The lifting deck of a flat transport vehicle needs a frame. It carries a 1,000 kg dolly and rises 40 mm on four rollers. Coordinates are in mm: x from the centre line, y from the drive axle (forward positive), z from the floor, deck lowered.

- Load pads and cover screw on at z 217; the pads are centred near x ±285.
- The fixed chassis ends at z 209 and at x ±306.
- Roller blocks under the frame at x ±287, y 126 and −534, each with two M6 screws 32 apart, up to 3 kN a corner.
- Guide brackets hang inside both sides near y 110 and −636 and take 2.1 kN in braking.
- Wheels, 160 in diameter, turn under the sides at y 0.
- A battery, 310 × 410, centred at y −300, must lift out upwards.
- The dolly's casters leave 700 of width.
- The console's roof begins behind y −818 at z 213; the deck must not open a gap to it when raised.
- 100 a year; no press tools.

Only 8 mm lie between the chassis and the pads, so the top is a single 5 mm sheet of S355, and its stiffness comes from sides bent down. Laser and press brake make the whole tray, 641 × 1,042 mm, from one blank, without a tool of its own. The corner seams stay open, which saves welding and grinding.

The rollers stand directly under the pads, so each corner's load passes straight through the sheet. The middle can therefore be cut away in three windows, 468 mm wide. The largest is 490 mm long and lets the battery out.

The side rails reach down to z 168. A tab near the front wheels carries the guide bracket lower, and arches of 95 mm radius clear the wheels by 15 mm. The roller blocks' screws are countersunk, because the pads lie over them.

The rear lip ends at z 195, but its middle goes on down to 168 as an apron. Raised by 40 mm, the apron's edge is at 208, still below the console's roof.

The part in build123d (millimetres):

```python
"""Deck frame."""

import math
from build123d import *

SIDES = (-1, 1)
X = Vector(1, 0, 0)
Z = Vector(0, 0, 1)
CUT = Mode.SUBTRACT
CLEAR = {3: 3.4, 4: 4.5, 5: 5.5, 6: 6.6, 8: 9}
SUNK = {4: 4.8, 5: 5.5, 6: 6.6, 8: 9}  # the hole under a countersink
SUNK_HEAD = 2.24  # ISO 10642 head, in diameters


def paired(points):
    """The points left and right of the centre line."""
    return [(s * p[0], *p[1:]) for s in SIDES for p in points]


def grid(us, vs):
    return [(u, v) for u in us for v in vs]


WIDTH = 641
HEIGHT = 222
HALF = WIDTH / 2
WHEEL_D = 160
AXLE_Z = WHEEL_D / 2
SPACER_W = 6
THROW = 20
FRONT_SHAFT_Y = 116
CHAIN_PITCH, CHAIN_LINKS, SPROCKET_TEETH = 12.7, 120, 16  # ISO 606 08B-1
SHAFT_GAP = (CHAIN_LINKS - SPROCKET_TEETH) // 2 * CHAIN_PITCH  # a whole number of pitches, so that all four cranks stand alike
REAR_SHAFT_Y = FRONT_SHAFT_Y - SHAFT_GAP
SHAFT_YS = (FRONT_SHAFT_Y, REAR_SHAFT_Y)
HUB_X = 170
HUB_W = 28
HUB_SPACER_W = 23
GEAR_X = HUB_X + HUB_SPACER_W
BLOCK_X = GEAR_X + HUB_W + SPACER_W
BLOCK_T = 25
CRANK_X = BLOCK_X + BLOCK_T + 1
CRANK_W = 25
ROLLER_W = 14
ROLLER_X = CRANK_X + CRANK_W + 1 + ROLLER_W / 2
LIFT_BLOCK_HOLES = (-16, 16)
GUIDE_YS = (110, -636)
GUIDE_Z = 137
DECK_T, PAD_T, FACING_T, DECK_FRONT, DECK_REAR, RAIL_Z, DECK_LIP_Z = 5, 2.5, 2.5, 227, -815, 168, 195
DECK_TOP = HEIGHT - FACING_T - PAD_T
DECK_UNDER = DECK_TOP - DECK_T
DECK_BEND = 1.5 * DECK_T
DECK_KNEE = DECK_UNDER - DECK_BEND
LIFT_BLOCKS = paired([(ROLLER_X + 1, y + THROW / 2) for y in SHAFT_YS])
RAIL_ARCH_D = WHEEL_D + 30
RAIL_TAB = [(160, RAIL_Z), (GUIDE_YS[0], 113, 12), (68, RAIL_Z)]
FRONT_BOLTS = [*grid((196, 99), (196, 176)), (165, 189)]
REAR_BOLTS = grid((-638, -700), (196, 177))
DECK_WINDOW_X, DECK_WINDOWS = 234, ((-45, 178), (-570, -80), (-735, -600))  # the battery lifts out through the second
APRON_X = 230
APRON_FLARE = 14
LID_HOLES = [*paired([(220, y) for y in (205, -62, -585, -749)]), (0, 205), (0, -749)]
PAD_X = 286
PAD_ROWS = {"front pad": (18, 250, (45, 202, 241)), "middle strip": (-440, 17, (-420, -215, -5)), "rear pad": (-700, -441, (-455, -570, -680)), "rear strip": (-808, -701, (-788,))}
PAD_HOLES = {name: grid((-18, 16), rows) for name, (_, _, rows) in PAD_ROWS.items()}


def outline(points):
    """A face through corners (u, v); a third number rounds that corner."""
    corners, edges = [], []
    for before, here, after in zip([points[-1], *points], points, [*points[1:], points[0]]):
        p = Vector(here[:2])
        if len(here) < 3:
            corners.append([p])
            continue
        a, b = (Vector(before[:2]) - p).normalized(), (Vector(after[:2]) - p).normalized()
        half = math.radians(a.get_angle(b)) / 2
        reach = here[2] / math.tan(half)
        corners.append([p + a * reach, p + (a + b).normalized() * (here[2] / math.sin(half) - here[2]), p + b * reach])
    for corner, after in zip(corners, [*corners[1:], corners[0]]):
        if len(corner) == 3:
            edges.append(Edge.make_three_point_arc(*corner))
        if (corner[-1] - after[0]).length > 1e-6:
            edges.append(Edge.make_line(corner[-1], after[0]))
    return Face(Wire(edges))


def shape(points, mode=Mode.ADD):
    add(outline(points), mode=mode)


def symmetric(points):
    """A whole outline from its right half."""
    return [*points, *[(-p[0], *p[1:]) for p in reversed(points)]]


def area(us, vs, r=0, mode=Mode.ADD):
    shape([(u, v, r)[:3 if r else 2] for u, v in ((us[0], vs[0]), (us[1], vs[0]), (us[1], vs[1]), (us[0], vs[1]))], mode)


def window(us, vs, r=10):
    area(us, vs, r, CUT)


def holes(points, d):
    with Locations(*points):
        Circle(d / 2, mode=CUT)


def block(xs, ys, zs, r=0, mode=Mode.ADD):
    corners = [(u, v, r)[:3 if r else 2] for u, v in ((xs[0], ys[0]), (xs[1], ys[0]), (xs[1], ys[1]), (xs[0], ys[1]))]
    extrude(Pos(0, 0, zs[0]) * outline(corners), zs[1] - zs[0], dir=Z, mode=mode)


def countersink(places, size, depth):
    with Locations(*places):
        CounterSinkHole(SUNK[size] / 2, SUNK_HEAD * size / 2, depth, 90)


def fold(plane, a, b, out, t, angle, radius=None):
    """Bends the sheet that lies on the plane along its edge a-b; the inner radius is t unless given. Gives the flange's plane."""
    a, b, n, r = plane.from_local_coords(a), plane.from_local_coords(b), plane.z_dir, radius or t
    along = (plane.x_dir * out[0] + plane.y_dir * out[1]).cross(n)
    axis = Axis(a + n * (t + r if angle > 0 else -r), along * math.copysign(1, angle))
    revolve(Face(Wire.make_polygon([a, b, b + n * t, a + n * t])), axis, abs(angle))
    origin = axis.position + ((a + b) / 2 - axis.position).rotate(Axis((0, 0, 0), axis.direction), abs(angle))
    return Plane(origin, along, n.rotate(Axis((0, 0, 0), axis.direction), abs(angle)))


def place(origin, z=Z, x=None):
    return Plane(origin=origin, x_dir=x, z_dir=z).location


def on_z(z, points, way=1):
    return [place((x, y, z), Z * way, X) for x, y in points]


LIFT_BLOCK_BOLTS = [(x, y + v) for x, y in LIFT_BLOCKS for v in LIFT_BLOCK_HOLES]
PAD_BOLTS = {name: paired([(PAD_X + u, v) for u, v in points]) for name, points in PAD_HOLES.items()}

top, knee, outer, relief = Plane.XY.offset(DECK_UNDER), DECK_KNEE, DECK_BEND + DECK_T, 5
edge, front, rear = HALF - outer, DECK_FRONT - outer, DECK_REAR + outer
with BuildPart() as p:
    with BuildSketch(top):
        shape(symmetric([(edge - relief, rear), (edge - relief, rear + relief, 4), (edge, rear + relief), (edge, front - relief), (edge - relief, front - relief, 4), (edge - relief, front)]))
        for ys in DECK_WINDOWS:
            window((-DECK_WINDOW_X, DECK_WINDOW_X), ys, 12)
        holes([*LID_HOLES, *[(x, y) for points in PAD_BOLTS.values() for x, y in points if y < front]], 4)
    extrude(amount=DECK_T)
    countersink(on_z(DECK_TOP, LIFT_BLOCK_BOLTS), 6, DECK_T)
    for s in SIDES:
        fold(top, (s * edge, rear + relief), (s * edge, front - relief), (s, 0), DECK_T, -90, DECK_BEND)
        with BuildSketch(Plane.YZ.offset(s * (HALF - DECK_T))):
            shape([(DECK_FRONT, knee), (DECK_FRONT, RAIL_Z, 3), *RAIL_TAB, (-725, RAIL_Z, 20), (DECK_REAR, DECK_LIP_Z), (DECK_REAR, knee)])
            holes([(0, AXLE_Z)], RAIL_ARCH_D)
            holes([*FRONT_BOLTS, *REAR_BOLTS], CLEAR[6])
            holes([(GUIDE_YS[0], GUIDE_Z)], 11)
        extrude(amount=s * DECK_T)
    for y, s, bottom in ((front, 1, RAIL_Z), (rear, -1, DECK_LIP_Z)):
        fold(top, (relief - edge, y), (edge - relief, y), (0, s), DECK_T, -90, DECK_BEND)
        block((DECK_T + 0.5 - HALF, HALF - DECK_T - 0.5), (y + s * DECK_BEND, y + s * outer), (bottom, knee))
    with BuildSketch(Plane.XZ.offset(-DECK_REAR)):  # the apron, just ahead of the console's roof, still reaches below it when the deck is up; its flanks wipe a finger aside
        shape(symmetric([(APRON_X, RAIL_Z), (APRON_X + APRON_FLARE, DECK_LIP_Z)]))
    extrude(amount=-DECK_T)

result = p.part
```
